Background: a steerable thruster hangs between two arms at the tail of an underwater vehicle. One design shall serve both sides.

Requirements, from a datum where the steering axes cross, x aft, y outward:

- Root: a flat bulkhead at x = -252 mm, with two M5 screws 11 mm above and below the axis, centred at y = 92 mm, reaching 12 mm in.
- Tip: a pivot pin with an M10 x 1 thread and a 3 mm head, on the y axis. The bush's flange ends at y = 65 mm and needs 0.25 mm of play; the fairing's mouth is at y = 80 mm.
- The tip lies in a pocket that swings 15° each way and leaves 12.5 mm of radius round the pin.
- The fairing screws on with two M5 screws at x = -114 mm, 13 mm above and below, against a face at y = 98 mm. An anode on the inner face needs an M5 thread at x = -185 mm.
- Thruster and ring weigh 4 kg; shocks of 5 g. Sea water.
- 50 a year.

Four kilograms at 5 g push with 200 N. Sideways, one arm may take it all: 200 x 0.252 = 50 N m at the root. A section of 12 x 40 mm in aluminium 6061-T6 then sees 52 MPa. Upright, with the load shared, it sees 8 MPa. The root screws are the weaker place sideways. They sit 6 mm from the arm's edge, and with the pressure spread between edge and screws their lever is 4 mm: 50 / 0.004 = 12.5 kN, or 6.3 kN each. On an M5's 14.2 mm² that is 440 MPa. A4-70 screws yield at 450 MPa, which leaves nothing in hand, so these must be A4-80, which yield at 600 MPa. The fairing helps to brace them, but isn't counted on.

The arm runs straight at y = 98 mm, then cranks inward between about x = -106 and -32 mm. At the tip its inner face lies at 65.25 mm, for the play. The tip is 10 mm thick, room for ten turns of thread, and the pin's head ends at 78.25 mm, inside the fairing's mouth. The tip is rounded to R10, 2.5 mm clear of the pocket.

It is milled from two directions: the taper from the side, the crank from above. It is symmetrical about the horizontal plane, so it turns over for the other side.

The part in build123d (millimetres):

```python
"""Tail arm."""

import math
from typing import NamedTuple
from build123d import *

HULL_R = 119
FAIRING_SCREW_X = 1986
FAIRING_SCREW_Z = 13
GIMBAL_X = 2100
BULKHEAD_X = 1835
WEB_T = 13
WEB_BACK = BULKHEAD_X + WEB_T
ARM_OUT = 98
ARM_T = 12
ARM_H = 40
ARM_KNEE = 1998
ARM_ANKLE = 2068
ARM_TIP_R = 10
ARM_TIP_T = 10
ARM_SCREW_Z = 11
ANODE_X = 1915
THREAD_PITCH = 1
PIVOT_PLAY = 0.25
BUSH_FLANGE = 1
PITCH_SEAT = 64
PITCH_THREAD = 10
PITCH = {2: 0.4, 3: 0.5, 4: 0.7, 5: 0.8, 6: 1, 8: 1.25, 10: 1.5, 12: 1.75, 16: 2}  # ISO 261 coarse
POINT = 0.18  # height of a 140 degree drill point, over its diameter


class Holes(NamedTuple):
    """Like holes. Each spot lies on the face where the hole starts, or where a head bears, with +Z pointing out."""

    spots: list
    d: float
    depth: float
    pitch: float = 0
    blind: bool = False
    sink: float = 0
    counter: tuple = ()  # diameter, and height above the spot
    reamed: bool = False

    @property
    def drill_d(self):
        return round(self.d - self.pitch + 0.001, 1) if self.pitch else self.d

    @property
    def drill_depth(self):
        return self.depth + 2 * self.pitch * self.blind


def tapped(spots, m, depth, blind=True, pitch=0):
    return Holes(spots, m, depth, pitch or PITCH[m], blind)


def turned(points):
    """The half section through (radius, z) corners; a third number bends the way to that corner to this radius."""
    with BuildSketch(Plane.XZ) as half:
        with BuildLine():
            for a, b in zip(points, [*points[1:], points[0]]):
                if len(b) > 2:
                    RadiusArc(a[:2], b[:2], b[2])
                elif math.dist(a[:2], b) > 1e-6:
                    Line(a[:2], b)
        make_face()
    return half.sketch


def drill(table):
    """Takes the holes of a table out of the piece that is being built."""
    for h in table:
        r, top = h.d / 2, max(h.sink, h.counter[0] if h.counter else 0, h.d) / 2
        mouth = [(top, h.counter[1] if h.counter else 0.3), (top, 0), (r, r - top if h.sink else 0)]
        foot = [(h.drill_d / 2, -h.depth), (h.drill_d / 2, -h.drill_depth), (0, -h.drill_depth - POINT * h.drill_d)] if h.blind else [(0, -h.depth)]
        with BuildPart(mode=Mode.PRIVATE) as bit:
            revolve(turned([(0, mouth[0][1]), *mouth, (r, -h.depth), *foot]), Axis.Z)
        with Locations(*h.spots):
            add(bit.part, rotation=(0, 0, 37), mode=Mode.SUBTRACT)


FORE = Rot(0, -90, 0)
STARBOARD = Rot(-90, 0, 0)
PORT = Rot(90, 0, 0)
DOWN = Rot(180, 0, 0)
ARM_SPOTS = [Pos(0, s * (ARM_OUT - ARM_T / 2), t * ARM_SCREW_Z) * FORE for s in (1, -1) for t in (-1, 1)]
ARM_ROOT, ARM_WAIST, ARM_TIP_Y = WEB_BACK - GIMBAL_X, -72, PITCH_SEAT + BUSH_FLANGE + PIVOT_PLAY + ARM_TIP_T
ANODE_SPOT = Pos(ANODE_X - GIMBAL_X, ARM_OUT - ARM_T, 0) * PORT
PITCH_PIN_SPOT = Pos(0, ARM_TIP_Y, 0) * STARBOARD
ARM_HOLES = [
    tapped([PITCH_PIN_SPOT], PITCH_THREAD, ARM_TIP_T, blind=False, pitch=THREAD_PITCH),
    tapped([Pos(FAIRING_SCREW_X - GIMBAL_X, ARM_OUT, t * FAIRING_SCREW_Z) * STARBOARD for t in (-1, 1)] + [Pos(0, ARM_T, 0) * ANODE_SPOT * DOWN], 5, ARM_T, blind=False),
    tapped([Pos(ARM_ROOT, 0, 0) * s for s in ARM_SPOTS[:2]], 5, 14),
]


def arm_plan():
    knee, ankle, inside = ARM_KNEE - GIMBAL_X, ARM_ANKLE - GIMBAL_X, ARM_TIP_Y - ARM_TIP_T
    with BuildSketch() as s:
        Polygon((ARM_ROOT, ARM_OUT - ARM_T), (knee - 4, ARM_OUT - ARM_T), (ankle - 12, inside), (ARM_TIP_R, inside), (ARM_TIP_R, ARM_TIP_Y), (ankle, ARM_TIP_Y), (knee + 2, ARM_OUT), (ARM_ROOT, ARM_OUT), align=None)
        fillet([v for v in s.vertices() if ARM_ROOT + 1 < v.X < 0], 16)
    return s.sketch


def tangent(point, centre, r, side):
    """Where the line from a point touches a circle; side 1 keeps the circle on its right."""
    angle = math.atan2(point[1] - centre[1], point[0] - centre[0]) - side * math.acos(r / math.dist(point, centre))
    return centre[0] + r * math.cos(angle), centre[1] + r * math.sin(angle)


def lug_outline(plane, corners, centre, r):
    """Straight sides through the corners, counter-clockwise, closed by a round end about the centre."""
    with BuildSketch(plane) as s:
        with BuildLine():
            sides = Polyline(tangent(corners[0], centre, r, 1), *corners, tangent(corners[-1], centre, r, -1))
            TangentArc(sides @ 1, sides @ 0, tangent=sides % 1)
        make_face()
    return s.sketch


def arm_side():
    return lug_outline(Plane.XZ, [(ARM_WAIST, ARM_H / 2), (ARM_ROOT, ARM_H / 2), (ARM_ROOT, -ARM_H / 2), (ARM_WAIST, -ARM_H / 2)], (0, 0), ARM_TIP_R)


with BuildPart() as p:
    extrude(arm_plan(), ARM_H, both=True)
    extrude(arm_side(), HULL_R, both=True, mode=Mode.INTERSECT)
    drill(ARM_HOLES)

result = p.part
```
